- Closes either end of a beam splitter housing. One takes the objective's ring, the other the lamp, so both must fit the same part.
- Datum: beam axis on the housing's end face, z outwards.
- Housing end: 30 × 30 mm, with pilot holes for 2.2 mm thread-forming screws on a 23 mm square, 6 mm deep.
- A 16 mm beam passes through.
- Objective ring: 24 mm diameter, 6 mm long, flush with the outer face.
- Lamp: spigot 24 mm diameter, 5.8 mm long, with a 26 mm shoulder that rests on the outer face.
- The lower one carries the whole microscope head; the camera's overhang bends it with about 0.07 N m.
- Indoor use, slightly warm near the lamp; 60 a year.

One cap serves both ends because ring and lamp share a 24 mm fit. It is printed in PETG with the seat upwards, so the seat's shoulder prints clean and needs no support.

The block is 30 × 30 × 10 mm. The seat takes 6 mm of that at 24.3 mm diameter, with room for glue, and 4 mm remains behind it round the 16 mm beam. The shoulder is about 4 mm wide, so the ring seats square. The lamp's spigot ends 0.2 mm short of it: the lamp is squared by the outer face, on a rim 0.45 mm wide between the bore's 25.1 mm lead-in and the lamp's 26 mm edge.

The bending of 70 N mm over the 23 mm screw pattern is about 1.5 N a screw, which thread-forming screws hold easily. Their counterbores are only 1.4 mm deep, so 13 mm screws reach 4.4 mm into the housing. The heads stand slightly proud, but more than 1 mm outside the lamp's shoulder.

The model, in FreeCAD:

```python
"""Housing cap. Closes the housing at either end; its bore takes the objective ring or the lamp barrel."""

import FreeCAD as App
import Part
from FreeCAD import Vector

LEAD_IN = 0.4
PRINT_PLAY = 0.3
CLEAR = {2: 2.2, 2.2: 2.5, 2.5: 2.8, 3: 3.4, 4: 4.5, 5: 5.5, 6: 6.6}  # clearance holes
HEAD_W = 30
CAP_H = 10
BEAM_D = 16
CAP_SCREWS, CAP_SINK, CAP_BORE, CAP_SEAT = 23, 1.4, 24, 6


def square(a, b=None):
    """The corners of a pattern a by b."""
    return [(i * a / 2, j * (b or a) / 2) for i in (-1, 1) for j in (-1, 1)]


r = (CAP_BORE + PRINT_PLAY) / 2
p = Part.makeBox(HEAD_W, HEAD_W, CAP_H, Vector(-HEAD_W / 2, -HEAD_W / 2, 0))
p = p.makeChamfer(0.6, [e for e in p.Edges if e.BoundBox.ZLength > CAP_H / 2])

p = p.cut(Part.makeCylinder(BEAM_D / 2, CAP_H))
p = p.cut(Part.makeCylinder(r, CAP_SEAT, Vector(0, 0, CAP_H - CAP_SEAT)))
p = p.cut(Part.makeCone(r, r + LEAD_IN, LEAD_IN, Vector(0, 0, CAP_H - LEAD_IN)))

for x, y in square(CAP_SCREWS):
    p = p.cut(Part.makeCylinder(CLEAR[2.2] / 2, CAP_H, Vector(x, y, 0)))
    p = p.cut(Part.makeCylinder(2.3, CAP_SINK, Vector(x, y, CAP_H - CAP_SINK)))

result = p.removeSplitter()
Part.show(result)
```
